Each leg of a pallet truck ends in a rocker with two rollers, 60 mm either side of its pivot, and the rocker must be stopped at about 5° each way; 3,200 of these stops are needed a year. Taking the pivot's axis and the leg's centre plane as datum, the leg's 12 mm S355 cheeks have their inner faces at 45 mm and their top edges 25 mm up. The rocker's two side plates lie from 32 to 40 mm out, and their upper edges are 10 mm up at 60 mm from the pivot and fall outward at 18°. The roller ends are at 30 mm. At worst one roller carries the whole leg, 8.3 kN, and two stops share the reaction.

A small block welded to the cheek's inner face does this without any moving part. I cut it by laser from 12 mm S355, the same plate as the cheeks, so it can come from their offcuts.

It stands 12 mm in from the cheek, to 33 mm from the centre plane. That overlaps the rocker's plate by 7 mm and still clears the roller's end by 3 mm. Its lower face is 15 mm above the pivot and starts 60 mm from it, where the plate's edge arrives after 5.2° of swing. Its top is flush with the cheek.

With 8.3 kN on a roller at 60 mm, two stops at 60 mm take about 4.2 kN each. The force acts 8.5 mm from the cheek, so the 22 × 10 mm root sees 4.2 kN × 8.5 mm / (22 × 10² / 6) = 97 MPa.

The weld is loaded harder than the block. The flush top has no corner for a fillet, and the rocker's plate passes 5 mm from the cheek, so the block gets fillets of throat 3 mm, no larger, below and at both ends. Their legs of 4.2 mm clear the plate by 0.8 mm. These three sides have a section modulus of about 170 mm³, so they see 4.2 kN × 8.5 mm / 170 mm³ = 210 MPa in bending and 4.2 kN / (42 × 3 mm²) = 33 MPa in shear. The plate meets the block at the end nearer the pivot, 11 mm from its middle, and so twists the weld too: 4.2 kN × 11 mm on a polar moment of about 11,200 mm⁴ adds 45 MPa upward and 31 MPa along the leg at that end's top corner. Together that is √(210² + (33 + 45)² + 31²) = 226 MPa. A fillet in S355 may bear about 240 MPa.

The model, in CadQuery:

```python
"""Rocker stop. x runs along the leg from the block's middle, 71 mm from the pivot; y is the height above the pivot's axis, z the distance out from the leg's centre plane."""

import cadquery as cq

LEG_W = 90

stop = (
    cq.Workplane("XY", origin=(0, 20, LEG_W / 2 - 12))
    .rect(22, 10)
    .extrude(12)
)

result = stop
```
